A paper sailor has a small flap standing out at each shoulder, level with his chest, as part of his uniform. It carries no load but will be brushed by fingers.

Datum: the torso's front upper corner, at its side wall.

- The side wall is flat 0.3 mm card, 59 mm high.
- A window in that wall starts 5 mm behind the chest's face. A motor passes through it, so it must stay clear.
- The flap stands square to the side wall, just behind the chest's face, over roughly the upper third of the torso.
- An arm turns beside the torso. Where it passes the flap, its nearest part is 11.6 mm out from the wall.
- It is added after the torso is closed, from outside.
- No sharp corners toward the hands.
- Indoor use, 80 a year.

Only 5 mm of wall lies between chest and window, and that decides the foot. It is 3.5 mm wide and ends 0.4 mm short of the window, with the fold set 0.5 mm behind the chest's face. The foot's ends are cut at 45°.

The flap and its foot are one piece of 0.3 mm white card, the same stock as the wall. It is laser cut, scored and folded once, square. The foot is glued flat to the wall, so the flap gets its angle from the fold and needs no jig.

It is 22.5 mm high and stands out 6.5 mm, which leaves 5 mm to the turning arm. The two outer corners are rounded to 1.5 mm for fingers. If it is bent, card this thin folds back without pulling off the foot.

CAD program (FreeCAD, mm):

```python
"""Shoulder flap. The origin is on the side wall, in the middle of the line where foot and fold meet:
1.1 mm behind the chest's face and 12.75 mm below the torso's top. X runs along the flap's height, Y to the back, Z out from the wall."""

import math

import FreeCAD as App
import Part
from FreeCAD import Vector

CARD = 0.3  # shells, about 230 g/m2
FOLD = 2 * CARD  # outside radius of a fold in card
FLAP_REACH = 6.5
FLAP_HEIGHT = 22.5
FLAP_CORNER = 1.5
FLAP_FOOT = 3.5

end = FLAP_HEIGHT / 2

# The foot: a glue tab with its ends cut back
foot = Part.Face(Part.makePolygon([
    Vector(-end, 0, 0),
    Vector(end, 0, 0),
    Vector(end - FLAP_FOOT, FLAP_FOOT, 0),
    Vector(FLAP_FOOT - end, FLAP_FOOT, 0),
    Vector(-end, 0, 0),
])).extrude(Vector(0, 0, CARD))


def fold_point(radius, angle):
    """A point of the fold's section, at `angle` from the foot."""
    a = math.radians(angle)
    return Vector(-end, -radius * math.sin(a), FOLD - radius * math.cos(a))


# The fold and the panel after it, as one section along X
outer_start, outer_end = fold_point(FOLD, 0), fold_point(FOLD, 90)
inner_start, inner_end = fold_point(CARD, 0), fold_point(CARD, 90)
outer_top = Vector(-end, -FOLD, FLAP_REACH)
inner_top = Vector(-end, CARD - FOLD, FLAP_REACH)
section = Part.Wire([
    Part.Arc(outer_start, fold_point(FOLD, 45), outer_end).toShape(),
    Part.LineSegment(outer_end, outer_top).toShape(),
    Part.LineSegment(outer_top, inner_top).toShape(),
    Part.LineSegment(inner_top, inner_end).toShape(),
    Part.Arc(inner_end, fold_point(CARD, 45), inner_start).toShape(),
    Part.LineSegment(inner_start, outer_start).toShape(),
])
flange = Part.Face(section).extrude(Vector(FLAP_HEIGHT, 0, 0))

corners = [
    e for e in flange.Edges
    if abs(e.CenterOfMass.z - FLAP_REACH) < 1e-4 and abs(abs(e.CenterOfMass.x) - end) < 1e-4
]
flange = flange.makeFillet(FLAP_CORNER, corners)

result = foot.fuse(flange).removeSplitter()
Part.show(result)
```
